Design the sheet for the stator core of an outer-rotor motor with 27 teeth and 30 poles. The core is 28 mm long and made of 56 sheets; we need 280,000 sheets a year.

All radii are from the motor's axis. Magnet faces turn at 50.45, and the gap should be just under half a millimetre. Inside, the core sits on a 59.96 mm seat with a groove 4.15 wide and 1.33 deep at 180°, which takes up to 15 N m. Each tooth gets nine turns of 1.4 mm wire in one layer at 1.45 pitch, over film 0.25 thick, and neighbouring coils share a slot. End insulators locate by three 1.5 mm pegs on a 66.4 circle, at 0°, 120° and 240°. A tooth carries about 0.23 mWb at 87.5 Hz.

56 sheets in 28 mm means 0.5 mm stock, and at 87.5 Hz ordinary M400-50A is good enough. At this quantity a progressive die is the only sensible route, and it punches every detail in the same strip.

Parallel teeth 4.8 wide run at 0.23 mWb / (4.8 × 28 mm²) = 1.7 T, close to where the steel saturates. The slot floor lies flat at 34.6, which leaves a yoke of 4.6. Each side of it carries half the tooth's flux, about 0.9 T. The slot is 13.3 deep to its shoulder, room for the 13 mm layer of wire.

Tooth tips close the slot to 2.2, which still passes the 1.4 mm wire. The outside is 100, for a gap of 0.45. A tab 4 wide and 1.2 high carries torque: 15 N m puts about 510 N on it. Its rounded corners and the curve of the seat leave about 0.8 mm of its height to bear, so that is 23 MPa over the stack. The 1.7 mm peg holes lie behind teeth, where the yoke has most steel.

The model, in build123d:

```python
"""Lamination. A tooth lies on +x, the key tab on -x."""

from math import cos, radians, sin
from build123d import *

EDGE = 0.3
TEETH = 27
CORE_D = 100
CORE_BORE = 60
SHEET_T = 0.5
TOOTH_W, SLOT_OPENING, SLOT_R = 4.8, 2.2, 0.6
SLOT_FLOOR, SLOT_SHOULDER, SLOT_NECK = 34.6, 47.9, 48.9  # from the axis
TAB_W = 4
TAB_H = 1.2
PEGS = 3
PEG_PCD = 66.4
PEG_HOLE_D = 1.7
TOOTH_PITCH = 360 / TEETH


def outline(corners, plane=Plane.XZ):
    """A sketch through corners (u, v) or (u, v, radius)."""
    with BuildSketch() as sketch:
        with BuildLine():
            Polyline([c[:2] for c in corners], close=True)
        make_face()
        for u, v, radius in (c for c in corners if len(c) == 3):
            fillet(sketch.vertices().sort_by_distance((u, v, 0))[0], radius)
    return plane * sketch.sketch


def flank(x):
    """Half the width of a slot, x from the axis."""
    half = radians(TOOTH_PITCH / 2)
    return (x * sin(half) - TOOTH_W / 2) / cos(half)


def slot_corners():
    """One slot along +x: flat floor, flanks of parallel teeth, and the opening between their tips."""
    side = [(SLOT_FLOOR, flank(SLOT_FLOOR), SLOT_R), (SLOT_SHOULDER, flank(SLOT_SHOULDER), SLOT_R),
            (SLOT_NECK, SLOT_OPENING / 2, EDGE), (CORE_D / 2 + 1, SLOT_OPENING / 2)]
    return side + [(c[0], -c[1], *c[2:]) for c in reversed(side)]


slot = outline(slot_corners(), Plane.XY)
with BuildPart() as sheet:
    with BuildSketch():
        Circle(CORE_D / 2)
        Circle(CORE_BORE / 2, mode=Mode.SUBTRACT)
        with Locations((-CORE_BORE / 2, 0)):
            RectangleRounded(2 * TAB_H, TAB_W, EDGE)
        with PolarLocations(0, TEETH, TOOTH_PITCH / 2):
            add(slot, mode=Mode.SUBTRACT)
        with PolarLocations(PEG_PCD / 2, PEGS):
            Circle(PEG_HOLE_D / 2, mode=Mode.SUBTRACT)
    extrude(amount=SHEET_T)

result = sheet.part
```
